Depths are measured down from the top of the neck.
- The flexible body of a vacuum cup: it shortens by at least 20 mm, tilts 10 degrees each way and springs back when vented.
- Neck: holds a primed metal insert with a 48 mm cap that stands 1 mm above the neck, a 59 mm disc from 2 to 5 mm deep, drilled with twelve 3 mm holes, and a 36 mm hub down to 8 mm.
- Air port: in the hub, through a hollow connector that clamps the insert and a sealing washer to the flange above. Its 31 mm collar ends 9.5 mm deep and has six air slots across its face, 4 mm wide and 2 mm deep. Drawn-in film must not close the port.
- Lip: soft 30 Shore A rubber bonded on below, from 72.5 mm diameter at 32.5 mm to a 113.7 mm rim at 45.5 mm. Unsupported, it is drawn inward under load. Vacuum must reach a ring just inside its rim.
- Load: 373 N of pull with 60 kPa of vacuum inside.
- Rough cartons and pallets, 15 to 40 °C.
- 1,500 a year on low-cost tooling.

I choose polyurethane rubber of 60 Shore A for its wear and spring, cast round the insert in an aluminium mould that this volume can pay for. The fold is 82 mm wide inside and the waist 55.7 mm, so the core comes out in sections.

One 98 mm fold gives the travel. The upper wall grows from 3 to over 4 mm, and the lower wall is 2.5 mm. Between them the fold's rim is 8 mm thick, so the vacuum can't cave it in while the load stretches the body.

Below the waist the body runs on as a skirt to 106 mm, which keeps the soft lip from sliding inward. Twenty-four channels under it, 1.5 mm wide and 0.8 mm deep, carry the vacuum outward. Twelve ribs under the roof reach 12 mm deep, 2.5 mm past the collar, so film lands on them first and air passes between. Inside them it spans 38 mm and needs to stretch only 2 to 3% to sag onto the collar, so there the collar's slots must keep the port open.

The model, in CadQuery:

```python
"""Bellows. The firm compound, cast round the insert: neck, fold, waist and the skirt under the lip. Origin: the middle of the neck's top."""

from math import cos, radians, tan
import cadquery as cq

INSERT_FACE_Z = 46.5
NECK_TOP_Z = 45.5
FOLD_Z = 27.5
BOND_Z = 13.0
SOCKET_D = 36.0  # H8 pilot bore of the insert
SOCKET_DEPTH = 1.0
LEAD_IN = 0.3
TOOL_R = 0.4
WASHER_T = 2.0
WASHER_SQUEEZE = 0.2
CAP_D = 48.0
CAP_EDGE = INSERT_FACE_Z - NECK_TOP_Z
ANCHOR_D = 59.0
ANCHOR_T = 3.0
ANCHOR_DROP = 3.0
ANCHOR_HOLE_D = 3.0
ANCHOR_CIRCLE_D = 53.0
ANCHOR_HOLES = 12
HUB_D = 36.0
INSERT_H = 9.0
INSERT_BORE_D = 26.6  # the connector passes freely, so a worn cup lifts off once it is out
BORE_LEAD = 0.5  # clears the radius under the collar
RECESS_D = 32.0  # sinks the connector's collar into the hub
RECESS_DEPTH = 4.0
SEAT_D = 34.0  # room for the washer to bulge
SEAT_DEPTH = SOCKET_DEPTH + WASHER_T * (1 - WASHER_SQUEEZE)
NECK_D = 63.5
NECK_EDGE_R = 2.5
NECK_ROOT_R = 6.0
NECK_T = 7.0
THROAT_ANGLE = 55  # the inside follows the neck's root, which leaves the waist room to rise
FOLD_D = 98.0
FOLD_R = 3.0
SEAM_R = 0.15  # the mould's parting line round the fold
UPPER_ANGLE = 28
LOWER_ANGLE = 30
UPPER_WALL = 3.0  # at the neck's root
UPPER_INNER_ANGLE = 38  # the upper cone thickens toward the fold
LOWER_WALL = 2.5
FOLD_INNER_R = 4.0  # fills the fold to a stiff rim, which the vacuum can't cave in when the load draws the bellows out
ROOF_R = 3.0
WAIST_R = 3.0
WAIST_INNER_R = 6.0
LIP_D = 113.7
LIP_EDGE_H = 2.0
LIP_ANGLE = 29
LIP_UNDER_ANGLE = 17  # the lip thickens toward its root
LIP_LAND = 1.0
LIP_EDGE_R = 0.5
BOND_D = 72.5
SKIRT_D = 106.0  # the firm compound runs on under the soft one and keeps the lip from being drawn inward
COVER_T = 1.2  # of the soft compound over the skirt
CHANNELS = 24
CHANNEL_W = 1.5
CHANNEL_DEPTH = 0.8
CHANNEL_RAMP_ANGLE = 50  # they run out high in the waist, where the load never touches
RING_D = 109.0
RING_DEPTH = 1.0
RING_DRAFT = 0.4
RIBS = 12
RIB_CIRCLE_D = 45.0
RIB_L = 7.0
RIB_W = 3.0
RIB_H = 5.0
RIB_DRAFT = 3
RIB_EDGE_R = 0.8


def cone(r, z, angle, offset=0.0):
    """A straight flank through (r, z), lifted by offset square to itself: its height on the axis, and its slope."""
    slope = tan(radians(angle))
    return z + offset / cos(radians(angle)) - r * slope, slope


def height(flank, r):
    return flank[0] + flank[1] * r


def meet(a, b):
    """The corner (r, z) of two flanks."""
    r = (b[0] - a[0]) / (a[1] - b[1])
    return r, height(a, r)


FOLD_CENTRE = (FOLD_D / 2 - FOLD_R, FOLD_Z)
UPPER_OUT = cone(*FOLD_CENTRE, -UPPER_ANGLE, FOLD_R)
LOWER_OUT = cone(*FOLD_CENTRE, LOWER_ANGLE, -FOLD_R)
LOWER_IN = cone(*FOLD_CENTRE, LOWER_ANGLE, LOWER_WALL - FOLD_R)
LIP_OUT = cone(LIP_D / 2, LIP_EDGE_H, -LIP_ANGLE)
LIP_HEEL = (LIP_D / 2 - LIP_LAND, 0)
LIP_IN = cone(*LIP_HEEL, -LIP_UNDER_ANGLE)
SKIRT_TOP = cone(LIP_D / 2, LIP_EDGE_H, -LIP_ANGLE, -COVER_T)
ROOT_CENTRE_R = NECK_D / 2 + NECK_ROOT_R
ROOT_CENTRE = (ROOT_CENTRE_R, height(cone(*FOLD_CENTRE, -UPPER_ANGLE, FOLD_R + NECK_ROOT_R), ROOT_CENTRE_R))
UPPER_IN = cone(*ROOT_CENTRE, -UPPER_INNER_ANGLE, -NECK_ROOT_R - UPPER_WALL)
THROAT = cone(*ROOT_CENTRE, -THROAT_ANGLE, -NECK_ROOT_R - UPPER_WALL)
WAIST_CENTRE = meet(cone(*LIP_HEEL, -LIP_UNDER_ANGLE, WAIST_INNER_R), cone(*FOLD_CENTRE, LOWER_ANGLE, LOWER_WALL - FOLD_R - WAIST_INNER_R))
CHANNEL_FLOOR = cone(*LIP_HEEL, -LIP_UNDER_ANGLE, CHANNEL_DEPTH)
CHANNEL_RAMP = cone(*WAIST_CENTRE, -CHANNEL_RAMP_ANGLE, CHANNEL_DEPTH - WAIST_INNER_R)
RING_FLOOR = cone(*LIP_HEEL, -LIP_UNDER_ANGLE, RING_DEPTH)
ROOF_Z = NECK_TOP_Z - NECK_T


def outline(*corners):
    """A closed section through corners (r, z) or (r, z, radius)."""
    wire = cq.Wire.makePolygon([cq.Vector(c[0], c[1], 0) for c in corners], close=True)
    for r, z, radius in (c for c in corners if len(c) == 3):
        corner = min(wire.Vertices(), key=lambda v: (v.Center() - cq.Vector(r, z, 0)).Length)
        wire = wire.fillet2D(radius, [corner])
    return wire


def on(flank, r):
    """The point (r, z) of a flank."""
    return r, height(flank, r)


def cup_section():
    """The wall of bellows and lip together, from the neck down outside and back up inside."""
    return outline(
        (HUB_D / 2, NECK_TOP_Z),
        (NECK_D / 2, NECK_TOP_Z, NECK_EDGE_R),
        (*on(UPPER_OUT, NECK_D / 2), NECK_ROOT_R),
        (*meet(UPPER_OUT, LOWER_OUT), FOLD_R),
        (*meet(LOWER_OUT, LIP_OUT), WAIST_R),
        (LIP_D / 2, LIP_EDGE_H, LIP_EDGE_R),
        (LIP_D / 2, 0, LIP_EDGE_R),
        LIP_HEEL,
        on(LIP_IN, RING_D / 2),
        on(RING_FLOOR, RING_D / 2 - RING_DRAFT),
        on(RING_FLOOR, SKIRT_D / 2),
        on(LIP_IN, SKIRT_D / 2),
        (*meet(LIP_IN, LOWER_IN), WAIST_INNER_R),
        (*meet(LOWER_IN, UPPER_IN), FOLD_INNER_R),
        (*meet(UPPER_IN, THROAT), NECK_ROOT_R + UPPER_WALL),
        (*meet(THROAT, (ROOF_Z, 0)), ROOF_R),
        (HUB_D / 2, ROOF_Z),
    )


def soft_zone(top_z):
    """All that lies over and beyond the firm skirt, up to top_z."""
    return outline(
        (SKIRT_D / 2, -1), (LIP_D, -1), (LIP_D, top_z), (BOND_D / 2, top_z), on(SKIRT_TOP, BOND_D / 2), on(SKIRT_TOP, SKIRT_D / 2),
    )


def bellows_section():
    return (
        cq.Sketch()
        .face(cup_section())
        .face(soft_zone(BOND_Z + COVER_T), mode="s")  # the waist ends in a land above the lip
        .push([(FOLD_D / 2, FOLD_Z)])
        .circle(SEAM_R)
        .reset()
        .clean()
    )


def channel_section():
    """One channel, from the waist down to the skirt's rim."""
    waist_r = WAIST_CENTRE[0] - WAIST_INNER_R
    return cq.Sketch().face(outline(
        (waist_r, 0), (RING_D / 2, 0), on(CHANNEL_FLOOR, RING_D / 2),
        (*meet(CHANNEL_FLOOR, CHANNEL_RAMP), WAIST_INNER_R - CHANNEL_DEPTH), on(CHANNEL_RAMP, waist_r),
    ))


def rim(part, d, z):
    """The round edge of that diameter at that height."""
    return [e for e in part.edges("%CIRCLE").vals()
            if abs(2 * e.radius() - d) < 0.01 and (e.Center() - cq.Vector(0, 0, z)).Length < 0.01]


def make_neck_insert():
    """Anchors the neck by a knurled, drilled and primed disc, and centres the flange. Origin: the middle of its bare top face."""
    anchor_under = -ANCHOR_DROP - ANCHOR_T
    recess_z = RECESS_DEPTH - INSERT_H
    body = (
        cq.Workplane("XZ")
        .polyline([
            (RECESS_D / 2, -INSERT_H), (HUB_D / 2, -INSERT_H), (HUB_D / 2, anchor_under),
            (ANCHOR_D / 2, anchor_under), (ANCHOR_D / 2, -ANCHOR_DROP), (CAP_D / 2, -ANCHOR_DROP),
            (CAP_D / 2, 0), (SOCKET_D / 2, 0), (SOCKET_D / 2, -SOCKET_DEPTH), (SEAT_D / 2, -SOCKET_DEPTH),
            (SEAT_D / 2, -SEAT_DEPTH), (INSERT_BORE_D / 2, -SEAT_DEPTH), (INSERT_BORE_D / 2, recess_z), (RECESS_D / 2, recess_z),
        ])
        .close()
        .revolve(360, (0, 0, 0), (0, 1, 0))
    )
    body = body.newObject(rim(body, CAP_D, 0)).chamfer(CAP_EDGE)
    body = body.newObject(
        rim(body, SOCKET_D, 0) + rim(body, HUB_D, -INSERT_H) + rim(body, RECESS_D, -INSERT_H)
    ).chamfer(LEAD_IN)
    body = body.newObject(rim(body, INSERT_BORE_D, recess_z)).chamfer(BORE_LEAD)
    body = body.newObject(rim(body, ANCHOR_D, -ANCHOR_DROP) + rim(body, ANCHOR_D, anchor_under)).chamfer(LEAD_IN)
    body = body.newObject(rim(body, CAP_D, -ANCHOR_DROP) + rim(body, HUB_D, anchor_under)).fillet(TOOL_R)
    return (
        body.copyWorkplane(cq.Workplane("XY"))
        .polarArray(ANCHOR_CIRCLE_D / 2, 0, 360, ANCHOR_HOLES)
        .hole(ANCHOR_HOLE_D)
    )


section = cq.Workplane("XZ", origin=(0, 0, -NECK_TOP_Z))
bellows = section.placeSketch(bellows_section()).revolve(360, (0, 0, 0), (0, 1, 0))

channel = section.placeSketch(channel_section()).extrude(CHANNEL_W / 2, both=True).val()
channels = (
    cq.Workplane("XY")
    .polarArray(0, 180 / CHANNELS, 360, CHANNELS)
    .eachpoint(lambda loc: channel.moved(loc))
)

ribs = (
    cq.Workplane("XY", origin=(0, 0, -NECK_T))
    .polarArray(RIB_CIRCLE_D / 2, 0, 360, RIBS)
    .slot2D(RIB_L, RIB_W)
    .extrude(-RIB_H, taper=RIB_DRAFT)
    .faces("<Z")
    .edges()
    .fillet(RIB_EDGE_R)
)

result = (
    bellows
    .cut(channels)
    .union(ribs)
    .cut(make_neck_insert().translate((0, 0, CAP_EDGE)))
)
```
